Four removable quadcopter arms meet at this centre block, which stops them from swinging or sliding inward. It fills a 4 mm gap between two plates. From the craft's centre, the arm axes pass through clamp screws at (±15.7, ±21), at 58.6 degrees to the long axis. Measured inboard from each screw along its axis, the arm's shoulder is at 9.7 mm and a tongue runs on to 17.1 mm, its flanks 1.7 and 5.9 mm off the axis on the side nearer x = 0. Side loads at the motor arrive at the tongue 3.6 times larger. M2 screws come up at (±10, ±10) and must stand firm as studs with no boards fitted. One is needed per craft, 1,000 a year, at low cost.

The gap fixes the thickness, so the key comes from 4 mm phenolic sheet, which is cheap and takes a thread. Each arm gets an open pocket with parallel flanks, so it can be drawn straight out along its axis. Flank play is 0.05 mm a side, which keeps the arm from swinging. The floor has 0.3 mm to spare, so the arm stops on its shoulder and not on the tongue's end.

Beside each pocket is a boss that meets the shoulder. It is tapped M2 through the full 4 mm, ten pitches, so the screws stand as studs and also fix the key to the plate below. About 1.5 mm of material remains between thread and pocket. The pockets need a finish pass in routing. The whole piece is about 26 x 31.5 mm.

The part in OpenSCAD (millimetres):

```openscad
// Arm key. Cut from the arms' sheet. It has a pocket for each arm's tongue, and beside it a boss, tapped for the stack screw, that stops the arm's shoulder

$fn = 96;

ARM_T = 4;
WHEELBASE = 150;
// each arm's axis runs through its clamp screw
CLAMP_X = 15.7;
CLAMP_Y = 21;
ARM_ANGLE = 58.6;
ARM_COS = cos(ARM_ANGLE);
ARM_SIN = sin(ARM_ANGLE);
CLAMP_TO_MOTOR = sqrt(pow(WHEELBASE / 2, 2) - pow(CLAMP_X * ARM_SIN - CLAMP_Y * ARM_COS, 2)) - CLAMP_X * ARM_COS - CLAMP_Y * ARM_SIN;
MOTOR_X = CLAMP_X + CLAMP_TO_MOTOR * ARM_COS;
MOTOR_Y = CLAMP_Y + CLAMP_TO_MOTOR * ARM_SIN;
BOARD_PITCH = 20;
QUARTERS = [[1, 1], [-1, 1], [-1, -1], [1, -1]];
STACK_HOLES = QUARTERS * BOARD_PITCH / 2;
SHOULDER_X = -58.6;
SHOULDER_Y = -3.6;
TONGUE_X = -66;
TONGUE_Y0 = 1.7;
TONGUE_Y1 = 5.9;
KEY_PLAY = 0.05;     // at the tongue's flanks and the shoulder
KEY_END_PLAY = 0.3;  // at the tongue's end
M2_D = 2;

function reversed(v) = [for (i = [len(v) - 1 : -1 : 0]) v[i]];

function other_side(corners) = [for (c = corners) [c[0], -c[1], c[2]]];

function both_halves(half) =
    concat(half, other_side([for (c = reversed(half)) if (c[1] != 0) c]));

function xy(c) = [c[0], c[1]];

function unit(v) = v / norm(v);

// The arc of radius r that rounds corner p between its neighbours a and b.
function corner_arc(a, p, b, r) =
    let (
        u = unit(a - p),
        v = unit(b - p),
        half_angle = acos(u * v) / 2,
        centre = p + unit(u + v) * r / sin(half_angle),
        start = p + u * r / tan(half_angle) - centre,
        start_angle = atan2(start[1], start[0]),
        sweep = sign(v[0] * u[1] - v[1] * u[0]) * (180 - 2 * half_angle),
        steps = ceil($fn * abs(sweep) / 360)
    )
    [for (i = [0 : steps])
        let (t = start_angle + sweep * i / steps)
        centre + r * [cos(t), sin(t)]];

// A face through corners [x, y, radius].
module outline(corners) {
    n = len(corners);
    polygon([
        for (i = [0 : n - 1])
            each corner_arc(xy(corners[(i + n - 1) % n]), xy(corners[i]), xy(corners[(i + 1) % n]), corners[i][2])
    ]);
}

// A point of the arm at +x, +y, measured from its motor's axis with x outward along the arm, in the frame's coordinates.
function on_frame(x, y) = [MOTOR_X + x * ARM_COS - y * ARM_SIN, MOTOR_Y + x * ARM_SIN + y * ARM_COS];

face = SHOULDER_X - KEY_PLAY;
floor = TONGUE_X - KEY_END_PLAY;
inner = TONGUE_Y0 - KEY_PLAY;
outer = TONGUE_Y1 + KEY_PLAY;
seat = [
    for (c = [[face, SHOULDER_Y, 2], [face, inner, 1.5], [floor, inner, 0.8], [floor, outer, 0.8], [face, outer, 1]])
        concat(on_frame(c[0], c[1]), [c[2]])
];
waist = CLAMP_X - (CLAMP_Y * ARM_COS + SHOULDER_Y) / ARM_SIN;  // where the flanks of two bosses meet
quarter = concat([[waist, 0, 3]], seat);

linear_extrude(ARM_T)
    difference() {
        outline(both_halves(concat(quarter, [for (c = reversed(quarter)) [-c[0], c[1], c[2]]])));
        for (p = STACK_HOLES)
            translate(p) circle(d = M2_D);
    }
```
